The belt guard on a shredder is a hood of 2 mm sheet that stands on the deck and must come off with tools for service; this part fixes one of its long sides to the deck. The hood is 1,601 mm long inside, and its sheet has five slots for M8 x 10 screws, 390 apart about the middle and 12.5 above the deck. At the front the part lies inside the hood, where no hand can reach once it is on. A person leaning on the top edge with 300 N, 570 up, lifts one side with 300 x 570 / 206 = 830 N, as the sides are 206 apart. Expect dust and damp; four go on each machine, 160 a year.

Nobody can hold a nut inside the closed hood, so the threads have to be in the part itself. It is a flat bar of S235, 25 x 10, stood on edge, welded to the deck and painted with it, with the threads masked.

Five M8 threads go through its thickness, 390 apart. A 10 mm screw passes the 2 mm sheet and holds in 8 mm of steel, so it doesn't come out at the back. The load of 830 N is only 166 N a screw.

The holes lie in the middle of the 25 mm height, at the level of the slots. There a screw's head clears the deck by about 5 mm, enough for a spanner.

The bar is 1,589 long, 12 less than the room inside the hood. With 6 mm free at each end, the hood still drops over it when the welded bar or the folded sheet is a little out of place.

The model, in FreeCAD:

```python
"""Long cleat, drawn lying flat: its height runs along y, and it stands on the deck with the edge at y = -12.5."""

import FreeCAD as App
import Part
from FreeCAD import Vector

SHEET = 2
GUARD_X0 = -740
GUARD_X1 = 865
GUARD_L = GUARD_X1 - GUARD_X0
CLEAT_H, CLEAT_T, GUARD_PLAY = 25, 10, 3  # at each end the bar stops short of the hood's sheet by twice the play
GUARD_SCREWS_X = [(k - 2) * 390 for k in range(5)]


def plate(length, width, t, *holes):
    """A plate or flat bar on z = 0, with through holes given as (diameter, places)."""
    piece = Part.makeBox(length, width, t, Vector(-length / 2, -width / 2, 0))
    for d, places in holes:
        piece = piece.cut([Part.makeCylinder(d / 2, t, Vector(x, y, 0)) for x, y in places])
    return piece


result = plate(GUARD_L - 2 * SHEET - 4 * GUARD_PLAY, CLEAT_H, CLEAT_T, (8, [(x, 0) for x in GUARD_SCREWS_X]))
Part.show(result)
```
